Spatter ruins the protective glass of a laser welding head every day, so the glass sits in a slide that the operator pulls out with gloved fingers. We need 300 slides a year.

The slot is 30 wide and 8 high, open at the front. Its inner end is a half round about the beam. The head's front face is 23 ahead of the beam, and the head's flat underside forms the slot's roof. Its front edge has a 1 mm chamfer, which leads the seal in. The glass is Ø25 × 2. Above it goes a PTFE ring seal, Ø25.3 outside, 2.2 high when free and 2.0 when it works against the roof. The beam is up to Ø15. An M4 screw from the right presses on the slide 4 ahead of the beam, 4 below the roof.

The glass must return to the same place, and must not drop out when the slide is drawn.

Heat and stray laser light rule out plastic, and the slide must keep its fit, so it is milled from 6061-T6 flat bar.

It is 29.9 wide and 7.9 thick, which leaves 0.1 mm of play each way. The round nose stops against the slot's end and puts the glass back on the beam.

From above, a Ø25.2 recess 3.9 deep takes glass and seal. The glass rests on a ledge 2.6 wide round a Ø20 hole, well clear of the beam. The recess is a trace smaller than the seal, so the seal is pressed in and keeps the glass from falling out. Its depth, with the play above, gives 4.0 mm to the roof: 2 for the glass and 2 for the squeezed seal.

The tail stands 15 mm out of the head. Two round notches, 2.5 deep, give gloved fingers a hold. Beside the recess the wall is thin, so the side screw wants only light tightening.

The model, in build123d:

```python
"""Window drawer. The beam is the z axis, the front is -y, and z = 0 is the slide's top, 0.1 under the slot's roof."""

import math
from typing import NamedTuple
from build123d import *

class Seat(NamedTuple):
    """Round steps (d, depth, lead-in) in a face, widest first. All that stands up to 'over' above the face goes too."""
    face: Plane
    steps: list
    over: float = 6
    spots: list = [(0, 0)]


class Flat(NamedTuple):
    """A milled face, w by h with corners r, cleared up to 'over' above it."""
    face: Plane
    w: float
    h: float
    r: float
    over: float = 6


def side(out, x=0, y=0, z=0):
    """The face through (x, y, z) that looks along 'out'. Across it lie y and z, x and z, or x and y."""
    normal = {"X": (1, 0, 0), "Y": (0, 1, 0), "Z": (0, 0, 1)}[out[1]]
    return Plane((x, y, z), (0, 1, 0) if out[1] == "X" else (1, 0, 0), Vector(normal) * (1 if out[0] == "+" else -1))


def grid(w, h):
    return [(u * w / 2, v * h / 2) for u, v in ((1, 1), (-1, 1), (-1, -1), (1, -1))]


ONE = [(0, 0)]
POINT = 0.3  # a 118 degree drill point, in diameters
HEAD_T = 46
DRAWER_W, DRAWER_T, DRAWER_TAIL, WINDOW = 30, 8, HEAD_T / 2 + 15, (25, 2)
DRAWER_GRIP = (7, 2.5)
WINDOW_SEAL = (21, 25.3, 2, 0.2)  # bore, outside, fitted height, and how far its lip stands over that when free
WINDOW_DOWN = WINDOW[1] + WINDOW_SEAL[2]  # under the head body's foot
DRAWER_SEAT = Seat(side("+Z"), [(WINDOW[0] + 0.2, WINDOW_DOWN - 0.1, 0), (20, DRAWER_T + 0.5, 0)], 1)


def broken(points):
    """An outline of (d, z) or (d, z, chamfer) as plain (radius, z) corners."""
    corners, out = [Vector(p[0] / 2, p[1]) for p in points], []
    for k, (p, here) in enumerate(zip(points, corners)):
        ends = [corners[k - 1], corners[(k + 1) % len(corners)]]
        out += [here + (end - here).normalized() * p[2] for end in ends] if len(p) > 2 and p[2] else [here]
    return [(v.X, v.Y) for v in out]


def half_section(points, plane=Plane.XY):
    """The face that, turned about the plane's z, gives the round piece with this outline."""
    return Face(Wire.make_polygon([plane.from_local_coords((r, 0, z)) for r, z in broken(points)]))


def lathed(points, plane=Plane.XY):
    """The solid of revolution about the plane's z."""
    return Solid.revolve(half_section(points, plane), 360, Axis(plane.origin, plane.z_dir))


def outline(points, plane=Plane.XY):
    """A face from corners (u, v) or (u, v, radius)."""
    face = Face(Wire.make_polygon([(p[0], p[1], 0) for p in points]))
    for p in points:
        if len(p) > 2:
            face = face.fillet_2d(p[2], [v for v in face.vertices() if math.dist((v.X, v.Y), p[:2]) < 1e-6])
    return plane * (face if face.normal_at().Z > 0 else -face)


def plate(w, h, r, plane=Plane.XY):
    return outline([(*p, r) for p in grid(w, h)], plane)


def cutter(feature):
    """What the tools take away at one spot of a feature."""
    if isinstance(feature, Flat):
        return Solid.extrude(plate(feature.w, feature.h, feature.r), (0, 0, feature.over))
    if isinstance(feature, Seat):
        points, top = [(0, feature.over)], feature.over
        for d, depth, lead in feature.steps:
            mouth = min(top, 0)
            points += [(d + 2 * lead, top)] * (top > mouth or not lead) + [(d + 2 * lead, mouth), (d, mouth - lead)] * bool(lead) + [(d, -depth)]
            top = -depth
        return lathed([*points, (0, top)])
    wide, deep = feature.sink
    points = [(0, 0), (wide, 0), (wide, -deep), (feature.d, -deep)] if wide else [(0, 0), (feature.d, 0)]
    if "through" in feature.kind:
        return lathed([*points, (feature.d, -feature.depth - 1), (0, -feature.depth - 1)])
    if "blind" not in feature.kind:
        points += [(feature.d, -feature.depth), (feature.drill, -feature.depth)]
    points += [(feature.drill, -feature.drill_depth), (0, -feature.drill_depth - POINT * feature.drill * ("flat" not in feature.kind))]
    return lathed(list(dict.fromkeys(points)))


def places(feature):
    return [feature.face.location * Pos(*spot) for spot in getattr(feature, "spots", ONE)]


def machine(*features):
    """Cuts faces, seats and holes out of the piece that is being built."""
    for feature in features:
        with Locations(*places(feature)):
            add(cutter(feature), mode=Mode.SUBTRACT)


def round_nosed(radius, length, corner):
    """An outline that is round about the origin and runs on toward -y."""
    with BuildSketch() as shape:
        Circle(radius)
        with Locations((0, -length / 2)):
            Rectangle(2 * radius, length)
        fillet(shape.vertices().group_by(Axis.Y)[0], corner)
    return shape.face()


def drawer_outline():
    radius, depth = DRAWER_GRIP
    with BuildSketch() as shape:
        add(round_nosed(DRAWER_W / 2 - 0.05, DRAWER_TAIL, 2))
        with Locations(*[(way * (DRAWER_W / 2 + radius - depth), 8.5 - DRAWER_TAIL) for way in (1, -1)]):
            Circle(radius, mode=Mode.SUBTRACT)
    return shape.face()


with BuildPart() as drawer:
    extrude(drawer_outline(), 0.1 - DRAWER_T)
    machine(DRAWER_SEAT)

result = drawer.part
```
